- Job: wrap the top, back and bottom of a 16-plate freezer rack.
- Datum: mid-length; front edges and feet of the inner walls.
- Five walls, 186.8 mm tall and 138.5 mm deep, are spot welded to it by 14 mm flanges at top and bottom. These point left, but right on the left end wall. End faces at x = ±186.35, corners rounded 2 mm; the other walls' right faces at x = -92.55, 0.25 and 93.05. The walls leave 7 mm back and 2.3 mm down free at the top front.
- Plates, 14.4 to 44.3 mm high, stand at z = 1, 47.2, 93.4 and 139.6, centred on x = ±46.4 and ±139.2. A gloved finger pushes each from behind; none may catch when lifted.
- At each column a 3 mm wire rod hangs at y = 4.5, with a second leg 20 mm to the left. Its bends, 4.5 mm in centreline radius, rest on the top.
- Load: 70 N full, carried from below.
- -80 to 121 °C, washed.

- The shop can't press folds flat.
- 1,000 a year.

One 0.5 mm sheet of 304, laser cut and folded, covers three sides without a seam between them. The legs are 139 and 140 mm and the back 187.8 mm, so the second fold clears the first. At 368.1 mm long, the sheet stops 0.3 mm short of the end walls' rounded corners.

The top's front edge is hemmed to give hands a round edge. As it can't be pressed flat, it is a teardrop 2 mm deep, 1.4 mm above the tallest plate. Its leg ramps up at 18° to the roof, so a lifted plate slides under it.

The rod holes are 5 mm, small enough for the bends to land on their rims. The hem has 5.5 mm open slots there, so the rods bear on the top and not on the hem.

Each finger hole is 30 mm wide and starts 3 mm above the plate's seat, which leaves 11.4 mm of a 14.4 mm plate to push on.

Left raw, the edges of the finger holes and the bottom's front edge, where hands carry the rack, can cut a glove and the finger in it. They have a 0.15 mm chamfer on both faces, which leaves 0.2 mm of the sheet's thickness between.

The model, in FreeCAD:

```python
"""Shell. Top, back and bottom, folded from one sheet.

The origin is at mid-length, level with the hem's nose and the sheet's underside:
1 mm in front of the brief's datum and 0.5 mm below it.
"""

import FreeCAD as App
import Part
from FreeCAD import Vector
from math import cos, radians, sin, tan

COLUMNS, ROWS = 4, 4
COLUMN_PITCH, ROW_PITCH, DEPTH = 92.8, 46.2, 140
SHEET, END_SHEET = 0.5, 1  # stock thicknesses
FOOT, HEM_DEPTH = SHEET + END_SHEET, 4 * SHEET  # the lowest bays begin on the walls' feet, the highest end at the hem
HEIGHT = FOOT + ROWS * ROW_PITCH - SHEET + HEM_DEPTH
FRONT = 2 * SHEET  # the hem's nose stands this far before the walls
LENGTH = COLUMNS * COLUMN_PITCH - SHEET + 2 * END_SHEET
SEAM = 2 * END_SHEET + 0.3  # the shell ends just short of the end walls' bends
SHELL_LENGTH = LENGTH - 2 * SEAM
EDGE_BREAK = 0.15  # chamfer on the bottom's front edge and the finger holes
FINGER_HOLE, FINGER_UP = 30, 18  # in the back of each bay, to push its plate forward
SPOT_D, SPOT_DENT, SPOT_INSET = 2.5, 0.05, 8  # the dents that the welding electrodes leave
SPOT_YS = (12, DEPTH / 2, DEPTH - 12)  # the front row of spot welds lies behind the hem
HEM_FLAT, HEM_RAMP, HEM_ANGLE = 2.7, 3.2, 18
HEM_LAND, HEM_BEVEL = 0.1, 35  # its edge lies on the roof, bevelled so that a plate slides under it
HEM_TIP = (FRONT + HEM_FLAT + HEM_RAMP * cos(radians(HEM_ANGLE)), HEIGHT - SHEET - HEM_LAND)
COLUMN_XS = [(i - (COLUMNS - 1) / 2) * COLUMN_PITCH for i in range(COLUMNS)]
DIVIDER_XS = [x + (COLUMN_PITCH + SHEET) / 2 for x in COLUMN_XS[:-1]]  # their right faces
BAY_ZS = [FOOT + i * ROW_PITCH for i in range(ROWS)]
SPOT_XS = [SPOT_INSET - LENGTH / 2] + [x - SPOT_INSET for x in DIVIDER_XS + [LENGTH / 2]]
FINGER_PLACES = [(x, z + FINGER_UP) for x in COLUMN_XS for z in BAY_ZS]
ROD_HEAD = 20
ROD_HOLE, ROD_Y = 5, 5.5
ROD_HOLE_XS = [x - step for x in COLUMN_XS for step in (ROD_HEAD, 0)]
HEM_SLOT = ROD_HOLE + 0.5  # the rods pass the hem in open slots


def weld_dent(x, y):
    return Part.makeCone(SPOT_D / 2 - SPOT_DENT, SPOT_D / 2, SPOT_DENT, Vector(x, y, HEIGHT - SPOT_DENT))


def at(y, z):
    """A point on the shell's left end."""
    return Vector(-SHELL_LENGTH / 2, y, z)


def polar(radius, angle):
    return Vector(0, radius * cos(radians(angle)), radius * sin(radians(angle)))


def line(a, b):
    return Part.LineSegment(a, b).toShape()


mid, bend = SHEET / 2, 1.5 * SHEET
low, high = mid + bend, HEIGHT - mid - bend  # heights of the bends' centres
kink = at(FRONT + HEM_FLAT, high - bend)
hem_end = kink + polar(HEM_RAMP, HEM_ANGLE)
BENDS = [  # centre, first and last angle, from the bottom's front edge round to the hem
    (at(DEPTH - mid - bend, low), -90, 0),
    (at(DEPTH - mid - bend, high), 0, 90),
    (at(FRONT, high), 90, 270),
    (at(FRONT + HEM_FLAT - bend * tan(radians(HEM_ANGLE / 2)), high), 270, 270 + HEM_ANGLE),
]


def sheet_side(offset):
    """One side of the folded sheet, offset outwards from its middle: edges, first and last point."""
    start = at(FRONT, mid - offset)
    end = hem_end + polar(offset, HEM_ANGLE - 90)
    edges, last = [], start
    for centre, a, b in BENDS:
        p, q, r = [centre + polar(bend + offset, angle) for angle in (a, (a + b) / 2, b)]
        edges += [line(last, p), Part.Arc(p, q, r).toShape()]
        last = r
    return edges + [line(last, end)], start, end


outside, outside_start, outside_end = sheet_side(mid)
inside, inside_start, inside_end = sheet_side(-mid)
edges = outside + [line(outside_end, inside_end)] + inside[::-1] + [line(inside_start, outside_start)]
profile = Part.Face(Part.Wire(edges))
shell = profile.extrude(Vector(SHELL_LENGTH, 0, 0))

# Bevel under the hem's edge
bevel = Part.makeBox(SHELL_LENGTH, HEM_RAMP / 2, SHEET, Vector(-SHELL_LENGTH / 2, -HEM_RAMP / 2, -SHEET))
bevel.Placement = App.Placement(Vector(0, *HEM_TIP), App.Rotation(Vector(1, 0, 0), HEM_BEVEL))
shell = shell.cut(bevel)

# Rod holes in the roof
shell = shell.cut([Part.makeCylinder(ROD_HOLE / 2, SHEET, Vector(x, ROD_Y, HEIGHT - SHEET)) for x in ROD_HOLE_XS])

# Open slots in the hem
slots = []
for x in ROD_HOLE_XS:
    r, z = HEM_SLOT / 2, HEIGHT - SHEET
    right, left = Vector(x + r, ROD_Y, z), Vector(x - r, ROD_Y, z)
    back_right, back_left = Vector(x + r, ROD_Y + HEM_RAMP, z), Vector(x - r, ROD_Y + HEM_RAMP, z)
    wire = Part.Wire([
        Part.Arc(right, Vector(x, ROD_Y - r, z), left).toShape(),
        line(left, back_left),
        line(back_left, back_right),
        line(back_right, right),
    ])
    slots.append(Part.Face(wire).extrude(Vector(0, 0, -HEM_DEPTH)))
shell = shell.cut(slots)

# Finger holes in the back
shell = shell.cut([
    Part.makeCylinder(FINGER_HOLE / 2, SHEET, Vector(x, DEPTH - SHEET, z), Vector(0, 1, 0))
    for x, z in FINGER_PLACES
])

# Chamfers on both faces of the bottom's front edge and the finger holes, whose edges are found by their centres
centres = [Vector(0, FRONT, z) for z in (0, SHEET)]
centres += [Vector(x, y, z) for x, z in FINGER_PLACES for y in (DEPTH - SHEET, DEPTH)]
shell = shell.makeChamfer(EDGE_BREAK, [
    edge for edge in shell.Edges if any((edge.CenterOfMass - centre).Length < 0.01 for centre in centres)
])

shell = shell.cut([weld_dent(x, y) for x in SPOT_XS for y in SPOT_YS])

result = shell.removeSplitter()
Part.show(result)
```
